- Connects a bevel ring gear to the small pinion shaft at its centre, inside a robot wrist.
- Datum: the shoulder on the pinion shaft, 10.2 mm across. Positions count outward from it.
- Shaft: 8 mm diameter with a flat 0.5 mm deep, available from 0 to 7 mm.
- Ring gear: 30 mm bore from 0 to 3 mm; its back face at 3 mm is flat. Four M3 countersunk screws come through it from the front on a 40 mm circle, at 30°, 150°, 210° and 330°.
- A shim of 12 mm diameter and then a bearing follow at 7 mm.
- The housing leaves a room of 50 mm diameter, 9 mm deep from the datum.
- Load: 3.8 N m in both directions; the two gears must run true to each other.
- Greased. 300 needed yearly.

The gears must run true, so the hub centres both: a 29.98 mm spigot, 3 mm long, fills the ring's bore, and the shaft's D-shaped bore lies on the same axis. Both come from one turned blank.

The bore is 0.02 mm smaller than the shaft and is pressed on against the shoulder. Over the 6.7 mm behind the bore's chamfer this grip alone should carry about 20 N m at a friction of 0.12, five times the load. The flat keeps the angle and is a second safeguard, and reversing torque finds no play to work on. A square rim would scrape the shaft and catch in the corner at its shoulder, so the bore has a 0.3 mm x 45° chamfer at the datum end. It is countersunk after broaching and runs on to 0.8 mm deep at the flat, which gets its lead-in too. A ring 0.8 mm wide is left to bear on the shoulder.

Behind the spigot is a 48 mm flange, 4 mm thick. That gives the M3 screws eight turns of thread and leaves 1 mm to the housing all round. Its outer face lies at 7 mm and carries the shim. C45 holds threads and press fit well. The hub is turned, broached, countersunk, tapped and blackened.

The part in CadQuery (millimetres):

```python
"""Cross hub. z runs outward from the wrist's centre; the datum, the pinion shaft's shoulder, lies at z = 26.5."""

import math
import cadquery as cq

EDGE = 0.3
SLIP, TIGHT = 0.04, 0.02  # half of SLIP is taken off the spigot, TIGHT off the pressed bore
F626_WIDTH = 6
FLAT = 0.5  # depth of a driving flat
CHEEK_OUT = 40
RING_WEB, RING_BORE, RING_SCREW_R, CROSS_HUB_D = (26.5, 29.5), 30, 20, 48
SHIM = 0.5

FINAL_SHANK, CROSS_HUB_END = 8, CHEEK_OUT - F626_WIDTH - SHIM
HUB_EDGE = 0.15

spigot = (
    cq.Workplane("XY", origin=(0, 0, RING_WEB[0]))
    .circle((RING_BORE - SLIP / 2) / 2)
    .extrude(RING_WEB[1] - RING_WEB[0])
    .faces("<Z")
    .edges()
    .chamfer(HUB_EDGE)
)
flange = (
    cq.Workplane("XY", origin=(0, 0, RING_WEB[1]))
    .circle(CROSS_HUB_D / 2)
    .extrude(CROSS_HUB_END - RING_WEB[1])
    .edges("%CIRCLE")
    .chamfer(HUB_EDGE)
)
hub = (
    spigot.union(flange)
    .faces(">Z")
    .workplane(origin=(0, 0, 0))
    .hole(FINAL_SHANK - 2 * FLAT - 0.1)
    .faces(">Z")
    .edges(cq.selectors.RadiusNthSelector(0))
    .chamfer(HUB_EDGE)
)

shank_r = (FINAL_SHANK - TIGHT) / 2
flat_x = shank_r - FLAT
flat_y = math.sqrt(shank_r**2 - flat_x**2)
d_bore = (
    cq.Workplane("XY", origin=(0, 0, RING_WEB[0]))
    .moveTo(flat_x, -flat_y)
    .lineTo(flat_x, flat_y)
    .threePointArc((-shank_r, 0), (flat_x, -flat_y))
    .close()
    .extrude(CHEEK_OUT - RING_WEB[0])
)

mouth = shank_r + EDGE  # countersunk after broaching, deep enough to reach the flat
countersink = (
    cq.Workplane("XZ")
    .polyline([(0, RING_WEB[0]), (mouth, RING_WEB[0]), (mouth - 1, RING_WEB[0] + 1), (0, RING_WEB[0] + 1)])
    .close()
    .revolve(360, (0, 0), (0, 1))
)

screw_angle = math.radians(30)
screw_holes = (
    cq.Workplane("XY", origin=(0, 0, RING_WEB[1]))
    .rarray(2 * RING_SCREW_R * math.cos(screw_angle), 2 * RING_SCREW_R * math.sin(screw_angle), 2, 2)
    .circle(3 / 2)
    .extrude(CHEEK_OUT - RING_WEB[1])
)

result = hub.cut(d_bore).cut(countersink).cut(screw_holes)
```
